Under a turning rotor, a rubber sealing ring of 170 mm bore, 364 mm outside and 14 mm thickness needs a rigid carrier that can be changed on site, 150 a year. The carrier lies on a flat iron base, round a 59 mm shaft and inside tie rods that leave a circle of 410 mm; it must let mix through a 56 mm opening at 130 mm radius and 180°, and grease at 93 mm radius and -36° and at 169 mm and -26°. The rotor presses with 24 kN and drags the ring round with up to 1.45 kN m, amid grit, grease and wash water.

The base supports the loaded face except at the mix opening, where its slanting outlet bore is 66 mm wide and 103 mm long and leaves up to 23 mm of plate free at each end. The rotor's face presses there with about 0.45 MPa, which bends a 1 mm strip to 0.45 × 23² / 2 / (6² / 6) = 20 MPa, far below the 235 MPa yield of S235, so the plate hardly bends. It has to stay flat, hold the rubber and resist the drag. Mild steel S235, 6 mm thick, does that and can be laser cut.

It is 400 mm across, which leaves an 18 mm rim outside the rubber for seven M6 screws at 191 mm radius. They stand 45° apart, with none at the outlet. If they took all the drag, each would carry 1,450 / 0.191 / 7 = 1.1 kN.

The 64 mm bore clears the shaft by 2.5 mm all round. The mix opening has the full 56 mm, so no edge catches grit. Two 5 mm grease holes are drilled. The plate is painted, except on the face that takes the rubber, which must be bare for the bond.

The part in CadQuery (millimetres):

```python
"""Lower backing."""

from math import cos, radians, sin
import cadquery as cq


def polar(r, angle):
    return r * cos(radians(angle)), r * sin(radians(angle))


BACKING_R = 200
BACKING_T = 6
SEAL_SCREWS = [polar(191, a) for a in range(-135, 180, 45)]
POCKET_R = 130
POCKET_D = 56
SHAFT_HOLE = 64
AIR_ANGLE = 180
GREASE_FEEDS = [(93, -36), (169, -26)]
GREASE_HOLES = [polar(*feed) for feed in GREASE_FEEDS]


result = (
    cq.Workplane("XY")
    .circle(BACKING_R)
    .circle(SHAFT_HOLE / 2)
    .pushPoints(GREASE_HOLES)
    .circle(5 / 2)
    .pushPoints([polar(POCKET_R, AIR_ANGLE)])
    .circle(POCKET_D / 2)
    .pushPoints(SEAL_SCREWS)
    .circle(6.6 / 2)
    .extrude(BACKING_T)
)
```
